- Sets the heat of a table grill by turning through 270°.
- Datum: the shaft's axis, at the floor of a round recess, 35 mm wide, in the housing's wall; outward is positive. The wall leans 3°.
- Shaft: 6 mm, 4.5 over its flat. It ends at -4 mm, and the flat starts at -15.
- Wall hole: 15 mm.
- Grip on the shaft: a D-shaped spring clip, 0.4 mm thick and 6 mm long, with barbs that bite outward.
- Decor: a bright ring, bore 26 mm, outside 31.6, 3 high, lies round the front face. It has a 5.1 mm gap where a pointer must show.
- Loads: 50 N push, 1 N·m twist.
- The shaft may reach about 100 °C.
- 60,000 a year.

The shaft ends behind the wall, so the knob has to reach in for it. A hub 10.5 mm across at its tip extends 17 mm behind the knob's open edge. Where it stands in the 15 mm hole it is 10.8 mm across, with 2.1 mm to spare all round.

Glass-filled PBT keeps about half its stiffness at the shaft's 100 °C and moulds in one shot. The first 6 mm of the hub's bore are 6.8 mm wide for the clip; beyond that it narrows to 6.3 mm and guides the shaft's end. At 1 N·m the hub's wall sees about 5 MPa in plain torsion, but the shaft's flat also pries the hub open. Its edge, 2.6 mm off the axis, pushes with about 385 N, which the two 1.85 mm walls beside the 6 mm clip carry at about 17 MPa on average, and more at the bore's corners. First mouldings must therefore be twisted to 1 N·m at 100 °C before the knob is released.

The body is a hollow cap, 32 mm across and 14.5 high, with 2 mm walls. Its edge stays at least 1.1 mm off the leaning wall. The front steps down by 3 mm to seat the ring, and a 5 mm block left standing in the step fills the ring's gap as the pointer.

The model, in CadQuery:

```python
"""Knob. The origin is the middle of its open end, 2 mm outward of the recess's floor; +z points outward, the index to -x.

KNOB_X and SHAFT_END are measured along the shaft's axis from the middle of the grill.
"""

import cadquery as cq

KNOB_X = 197.5
KNOB_D = 32
KNOB_H = 14.5
KNOB_WALL = 2
TRIM_W = 3
TRIM_H = 3
TRIM_BEVEL = 1.8
INDEX_W = 5
SHAFT_D, SHAFT_FLAT, SHAFT_END, SHAFT_GRIP, HUB_D = 6, 4.5, 191.5, 11, 10.5  # 6 mm flatted shaft
HUB_SEAT = 6
HUB_PLAY = 0.3
SPRING_T = 0.4
HUB_END = SHAFT_END - SHAFT_GRIP - KNOB_X


def shaft_section(d, z):
    """The section of the 6 mm flatted shaft, or of its bore."""
    flat = SHAFT_FLAT - SHAFT_D + d / 2
    y = ((d / 2) ** 2 - flat**2) ** 0.5
    return (
        cq.Workplane("XY", origin=(0, 0, z))
        .moveTo(flat, y)
        .threePointArc((-d / 2, 0), (flat, -y))
        .close()
    )


def knob_rim():
    """The bevelled ring round the knob's face."""
    cone = cq.Solid.makeCone(KNOB_D / 2 - 0.2, KNOB_D / 2 - 0.3, TRIM_H, pnt=cq.Vector(0, 0, KNOB_H - TRIM_H))
    return (
        cq.Workplane(obj=cone)
        .faces(">Z").edges().chamfer(TRIM_BEVEL)
        .faces(">Z").workplane(origin=(0, 0, KNOB_H)).hole(KNOB_D - 2 * TRIM_W)
    )


r, face_r, shoulder, roof = KNOB_D / 2, KNOB_D / 2 - TRIM_W, KNOB_H - TRIM_H, KNOB_H - KNOB_WALL
seat = HUB_END + HUB_SEAT
knob = (
    cq.Workplane("XZ")
    .polyline([
        (r - KNOB_WALL, 0), (r, 0), (r - 0.2, shoulder), (face_r, shoulder), (face_r, KNOB_H), (0, KNOB_H), (0, HUB_END),
        (HUB_D / 2, HUB_END), (HUB_D / 2 + 0.3, roof), (face_r - KNOB_WALL - 0.1, roof), (face_r - KNOB_WALL, shoulder - KNOB_WALL),
        (r - KNOB_WALL - 0.2, shoulder - KNOB_WALL),
    ])
    .close()
    .revolve(360, (0, 0), (0, 1))
    .edges("%CIRCLE")
    .filter(lambda e: min(abs(e.Center().z - z) for z in (roof, shoulder - KNOB_WALL)) < 0.01)
    .fillet(0.7)
)

index = knob_rim().intersect(
    cq.Workplane("XY", origin=(-KNOB_D, 0, 0)).box(KNOB_D, INDEX_W, 2 * KNOB_H, centered=(False, True, False))
)
knob = knob.union(index)

# the hub holds the clip, and behind it guides the shaft's end
for d, z0, z1, taper in ((SHAFT_D + 2 * SPRING_T, HUB_END, seat, 0), (SHAFT_D + HUB_PLAY, seat, roof, 0.6)):
    knob = knob.cut(shaft_section(d, z0).extrude(z1 - z0, taper=taper))

result = knob
```
